A display turntable stands on this bearing. It carries a square post, centres it, and lets the motor shaft through.

Datum is the top of a 6 mm acrylic deck, with a reamed 11 mm hole for the bearing, which must stay put without cement. The post's foot is 20 mm square and runs 4 mm above the deck. In the foot is an 11 mm socket, opened to 12 mm at the mouth. A cross screw spans this socket; its underside is 8.5 mm above the deck. The post can lift 1.2 mm and must stay centred when it does.

The shaft is 7 mm in diameter, turns with the post at 5 rpm and must draw out downwards.

Load is 24 N down and up to about 6.5 N sideways, all day, without grease. The shaft may bring the bearing to 78 °C. One per case, 1,000 a year.

Running dry at 78 °C against acrylic suits acetal: it slides well without grease and can be turned to close sizes. The bush is turned from rod in one chucking, so shank, collar, spigot and bore share one axis.

- The shank is 11.06 mm and 5 mm long, a light press in the deck.
- The collar is 15 mm across and 4 mm high, which sets the post's height. Outside the socket's 12 mm mouth it offers 64 mm², so 24 N gives 0.4 MPa.
- The spigot is 10.8 mm, with 0.2 mm of play in the socket. It rises 3.5 mm above the collar: more than the 1.2 mm of lift, and 1 mm short of the cross screw.
- The bore is 7.2 mm, so it guides the shaft without gripping it.

Chamfers of 0.3 mm at both ends lead the shank into the deck and the spigot into the post. If the press fit relaxes with heat, the collar and the load still hold the bush down.

The part in CadQuery (millimetres):

```python
"""Thrust bush. The post stands on its collar and turns on its spigot; its bore centres the motor."""

import cadquery as cq

BAND_H = 70
FOOT_H = 10
LAP = 14                    # with the two sizes above, puts the deck's top 66 mm above the table
SILL_Z = FOOT_H + BAND_H
DECK_TOP = SILL_Z - LAP
POST_Z = 70
SOCKET_D = 11
BUSH_D, BUSH_H, BUSH_BORE, BUSH_CHAMFER = 15, POST_Z - DECK_TOP, 7.2, 0.3
SPIGOT_D, SPIGOT_L = SOCKET_D - 0.2, 3.5        # longer than the post can lift
SHANK_D, SHANK_L = SOCKET_D + 0.06, 5           # pressed into the deck's reamed hole

result = (
    cq.Workplane("XY")
    .workplane(offset=-SHANK_L)
    .circle(SHANK_D / 2)
    .extrude(SHANK_L)
    .faces(">Z")
    .workplane()
    .circle(BUSH_D / 2)
    .extrude(BUSH_H)
    .faces(">Z")
    .workplane()
    .circle(SPIGOT_D / 2)
    .extrude(SPIGOT_L)
    .faces("<Z or >Z")
    .edges()
    .chamfer(BUSH_CHAMFER)
    .faces(">Z")
    .workplane()
    .hole(BUSH_BORE)
)
```
